This part is the barrel of a small air cylinder and also its mounting block and switch holder, within 28 mm square and 37 mm long; 4,000 are needed a year. From each end face, a 12.93 mm cover with an O-ring, its inner rim chamfered 0.075 mm, seats 7 mm deep behind a 13 x 1 mm retaining ring at 1.2 mm, and an M5 port on one common side sits at 7.5 mm; the 12 mm piston seal (12.4 free) enters from the front and runs from 10.6 to 22 mm off the rear face. Two opposite mounting holes, 11.5 mm from the axis on a diagonal, take M3 screws right through or M5 from either end, switches hook into grooves 7.2 wide and 3 deep, undercut 1.9 below a 1.8 mm lip, and the covers pass on 500 N outward at both ends and inward at the rear, with 10 bar inside.

The switch grooves run the whole length, so I extrude the section solid in 6063-T6, 25 mm square, and machine the rest. Three faces get grooves, each undercut away from the nearest mounting hole; the fourth stays plain for the ports.

Both ends are bored 13 mm for the covers, with a 13.6 x 1.1 groove for the ring. A 20 degree lead-in at the mouth and another behind the groove protect the O-ring. The front bore is relieved to 12.5 mm until 10 mm deep, so the piston seal passes the port loose, then tapers to 12 over 2 mm. The rear needs no relief, and its shoulder keeps its full width for the inward 500 N: 37 MPa on the 13.6 mm² that the port and the cover's chamfer leave.

Between ring groove and counterbore the wall is only 1.45 mm, but that lies outside the pressure. The bore is honed and anodised against wear.

The part in CadQuery (millimetres):

```python
"""Body. Barrel, mounting block and switch rail in one extrusion; the ports face +x."""

from math import cos, radians, sin, tan
import cadquery as cq

BORE = 12
M5, M5_PITCH, M5_DRILL = 5, 0.8, 4.2
TAP_LEAD = 1.5  # pitches that a tap goes past the full thread
EDGE = 0.15
BODY_W = 25
BODY_L = 37
CORNER = 2.2
CORNER_R = 1
RAIL_W = 7.2  # mouth of the switch grooves
RAIL_DEPTH = 3
RAIL_UNDERCUT = 1.9  # alike in all three grooves
RAIL_LIP_T = 1.8
RAIL_R = 0.25
MOUNT_PCD = 23
MOUNT_ANGLE = 45
MOUNT_CBORE_D = 6.5
MOUNT_CBORE_L = 4.5
MOUNT_THREAD_L = 12 + TAP_LEAD * M5_PITCH  # from each end face
SEAT_D = 13
SEAT_L = 7
SEAT_LEAD_D = 13.5  # 20 degree lead-in for the O-ring, at the mouth and again behind the ring's groove
SEAT_LEAD_L = (SEAT_LEAD_D - SEAT_D) / 2 / tan(radians(20))
RING_GROOVE_D = 13.6
RING_GROOVE_W = 1.1
RING_GROOVE_AT = 1.2
RING_GROOVE_END = RING_GROOVE_AT + RING_GROOVE_W
PORT_AT = 7.5
PORT_THREAD_L = 4.5 + TAP_LEAD * M5_PITCH  # 4.5 of full thread, for studs up to 4 long
RELIEF_D = 12.5
RELIEF_END = PORT_AT + M5 / 2  # from the front face
BORE_LEAD_L = 2


def turned(points):
    """The solid of revolution with the half section through points (radius, z)."""
    return cq.Workplane("XZ").polyline(points).close().revolve(360, (0, 0), (0, 1))


def switch_grooves():
    """Each switch groove is undercut on the side away from a mounting hole."""
    h = BODY_W / 2
    floor, lip, wall, hook = h - RAIL_DEPTH, h - RAIL_LIP_T, RAIL_W / 2, RAIL_W / 2 + RAIL_UNDERCUT
    rail = [(wall, h), (wall, floor), (-hook, floor), (-hook, lip), (-wall, lip), (-wall, h)]
    side = [(-y, -x) for x, y in rail]
    bottom = [(-x, -y) for x, y in rail]
    return (
        cq.Workplane("XY")
        .polyline(rail).close()
        .polyline(side).close()
        .polyline(bottom).close()
        .extrude(BODY_L)
    )


# the x axis of both end planes runs through the mounting holes
mount_dir = (cos(radians(MOUNT_ANGLE)), sin(radians(MOUNT_ANGLE)), 0)
ends = [cq.Plane((0, 0, 0), mount_dir, (0, 0, -1)), cq.Plane((0, 0, BODY_L), mount_dir, (0, 0, 1))]
seat = [
    (0, 0), (SEAT_LEAD_D / 2, 0), (SEAT_D / 2, SEAT_LEAD_L),
    (SEAT_D / 2, RING_GROOVE_AT), (RING_GROOVE_D / 2, RING_GROOVE_AT), (RING_GROOVE_D / 2, RING_GROOVE_END),
    (SEAT_LEAD_D / 2, RING_GROOVE_END), (SEAT_D / 2, RING_GROOVE_END + SEAT_LEAD_L), (SEAT_D / 2, SEAT_L),
]
rear = [*seat, (BORE / 2, SEAT_L)]
front = [*seat, (RELIEF_D / 2, SEAT_L), (RELIEF_D / 2, RELIEF_END), (BORE / 2, RELIEF_END + BORE_LEAD_L)]
bore = turned([*rear, *[(r, BODY_L - z) for r, z in reversed(front)]])

body = (
    cq.Workplane("XY")
    .box(BODY_W, BODY_W, BODY_L, centered=(True, True, False))
    .edges("|Z").chamfer(CORNER)
    .edges("|Z").fillet(CORNER_R)
    .cut(switch_grooves())
    # the groove edges lie nearer to the middle of a side than the body's corners
    .edges("|Z").filter(lambda e: min(abs(e.Center().x), abs(e.Center().y)) < RAIL_W)
    .fillet(RAIL_R)
    .cut(bore)
)

# mounting holes: for M3 cap screws with small washers right through, or for M5 screws from either end
body = body.copyWorkplane(cq.Workplane(ends[1])).rarray(MOUNT_PCD, 1, 2, 1).hole(M5_DRILL)
for end in ends:
    body = (
        body.copyWorkplane(cq.Workplane(end))
        .rarray(MOUNT_PCD, 1, 2, 1)
        .cboreHole(M5, MOUNT_CBORE_D, MOUNT_CBORE_L, MOUNT_THREAD_L)
        .rarray(MOUNT_PCD, 1, 2, 1)
        .cskHole(M5, MOUNT_CBORE_D + 2 * EDGE, 90, MOUNT_CBORE_L)
    )

# air ports
ports = [(0, PORT_AT), (0, BODY_L - PORT_AT)]
body = (
    body.copyWorkplane(cq.Workplane("YZ", origin=(BODY_W / 2, 0, 0)))
    .pushPoints(ports)
    .cskHole(M5, M5 + 2 * EDGE, 90, PORT_THREAD_L)
    .pushPoints(ports)
    .hole(M5_DRILL, BODY_W / 2)
)

result = body
```
